- Job: a clear cover over the signal light in each arm of a small toy quadcopter; it spreads the light so that the craft's heading shows at dusk.
- Datum: the point on the arm's outer ridge above the middle of the opening.
- The arm's roof is ABS, 0.8 mm thick, with a ridge along the arm. It falls 0.4 mm per mm to each side and 0.11 mm per mm outward along the ridge.
- The opening is a slot with round ends, 17 mm along the ridge and 9 mm across, seen from above.
- The light board's top lies 7.9 mm below the datum; keep everything within 7 mm below it.
- The roof is open from below during assembly. Nothing may come loose outward.
- Loads: handling only. Indoor and damp garden air.
- 400,000 a year.

The lens has to fill a slot in a ridged roof and can't be allowed to fall out, so I put it in from inside. A flange 0.85 mm thick reaches 1.1 mm past the opening all round and follows the roof's slope. It gives the cement its area. Polystyrene is clear, cheap and bonds to ABS with solvent cement; polycarbonate would be tougher, but there is no load that needs it.

The body is 16.8 x 8.8 mm, 0.1 mm clear of the opening on each side. Its crown is part of a cylinder of 6.6 mm radius laid along the ridge, which stands half a millimetre proud at the ridge and up to 1 mm beside it. Shallow ribs across it, 0.18 mm deep at 1.4 mm pitch, scatter the light. The inside is cored to leave about 1 mm under the ribs, so the crown doesn't sink. It is injection moulded, parted along the flange, with no side actions.

The part in CadQuery (millimetres):

```python
"""Arm lens. x runs outward along the arm and z up; the brief's datum, on the outer ridge, is at (69.7, 0, 8.33)."""

import math
import cadquery as cq

WALL = 0.8
PLAY = 0.2
ROOF = (16, 0.11, 0.4)
LENS_X, LENS_L, LENS_W, LENS_R = 69.7, 17, 9, 6.6
FLANGE = 1.1  # its reach past the opening, all round


def tent(inset):
    """All that lies within the arm's ridged roof."""
    top, along, across = ROOF
    top -= inset * math.hypot(1, along, across)
    gable = [(0, 0, top), (0, 40, top - 40 * across), (0, 40, -30), (0, -40, -30), (0, -40, top - 40 * across)]
    wire = cq.Wire.makePolygon([cq.Vector(*p) for p in gable], close=True)
    return cq.Workplane(obj=cq.Solid.extrudeLinear(wire, [], cq.Vector(105, 0, -105 * along)))


def lens_crown(inset, ribbed=False):
    """A cylinder that lies along the arm's ridge; ribs on it scatter the light."""
    r = LENS_R - inset
    pitch = 1.4
    ridge = [((16 - k) * pitch / 2, r - 0.18 * (k % 2)) for k in range(33)] if ribbed else [(11.2, r), (-11.2, r)]
    return (
        cq.Workplane("XY")
        .polyline([(-11.2, 0), (11.2, 0), *ridge])
        .close()
        .revolve(360, (0, 0, 0), (1, 0, 0))
        .rotate((0, 0, 0), (1, 0, 0), -90)
        .rotate((0, 0, 0), (0, 1, 0), math.degrees(math.atan(ROOF[1])))
        .translate((LENS_X, 0, ROOF[0] - ROOF[1] * LENS_X + 0.45 - LENS_R))
    )


def lens_prism(grow):
    return (
        cq.Workplane("XY", origin=(LENS_X, 0, 2))
        .slot2D(LENS_L + 2 * grow, LENS_W + 2 * grow)
        .extrude(10)
    )


result = (
    lens_prism(FLANGE)
    .intersect(tent(WALL))
    .union(lens_prism(-PLAY / 2).intersect(lens_crown(0, ribbed=True)))
    .cut(tent(WALL + 0.85))
    .cut(lens_prism(-1).intersect(lens_crown(1.05)))
)
```
